Cooling water reaches the coil round a compressor capsule through a rubber hose that comes up from below. This part links the hose's tail to the coil's upper end.

Take the corner of the coil's copper solder elbow as datum. Its free socket points horizontally away from the capsule, 8 mm bore, with its floor 6 and its mouth 13 from the corner. The capsule's axis lies 74 behind the corner and 28 to one side. Starting 5 below the corner, the coil's clamps stand at 79.3 radius from that axis. The hose is 15 across with a worm-drive clamp that needs a screwdriver. Its brass tail has a socket of 8.05 bore, 8 deep, and must point straight down; its place is yours.

Water: 3.8 l/min, 4 to 27 °C, up to 10 bar. Hose and capsule shake together. We build 400 a year.

Both sockets suit 7.94 refrigeration tube, and copper brazes to the elbow and to the hose tail alike. With a 0.9 wall the bore is 6.14, where 3.8 l/min runs at 2.1 m/s.

One bend of 90° turns the water line from the elbow's direction to straight down. Each leg is 28 from its end to the bend's corner. The 16 bend radius uses 16 of that and leaves 12 straight, which covers the 7 deep elbow socket and the 8 deep tail socket with round, unbent tube.

The hose's axis then stands 34 out from the elbow's corner, or 112 from the capsule's axis. Between the hose and the coil's clamps that leaves about 25 mm, enough for the hose clamp and its screw. The part is cut and bent in one plane, with no other work.

The part in FreeCAD (millimetres):

```python
"""Jacket inlet tube.

Its origin is the middle of its end in the coil's elbow, 6 out from the elbow's corner.
Z points up, and the elbow's way out lies 3 degrees from X toward -Y.
"""

import FreeCAD as App
import Part
from FreeCAD import Vector

X = Vector(1, 0, 0)
Y = Vector(0, 1, 0)
Z = Vector(0, 0, 1)

COPPER_516 = (7.94, 0.9, 16)
ELBOW_516 = (8, 6, 13)
JACKET_START, JACKET_SWEEP = 30, 12 * 360 - 33
JACKET_REACH = 34
JACKET_DROP = 28


def ring(d, wall, centre, normal):
    """The tube's cross-section."""
    outer = Part.Wire(Part.makeCircle(d / 2, centre, normal))
    inner = Part.Wire(Part.makeCircle(d / 2 - wall, centre, normal))
    return Part.makeFace([outer, inner], "Part::FaceMakerBullseye")


d, wall, radius = COPPER_516
reach = JACKET_REACH - ELBOW_516[1]

# Out along X, a quarter bend, then down
start = Vector(reach - radius, 0, 0)
lead = ring(d, wall, Vector(0, 0, 0), X).extrude(start)
bend = ring(d, wall, start, X).revolve(start - Z * radius, Y, 90)
drop = ring(d, wall, Vector(reach, 0, -JACKET_DROP), Z).extrude(Z * (JACKET_DROP - radius))
tube = lead.multiFuse([bend, drop]).removeSplitter()

# Turned to the way out of the coil's upper end
result = tube.rotated(Vector(0, 0, 0), Z, (JACKET_START + JACKET_SWEEP) % 360)
Part.show(result)
```
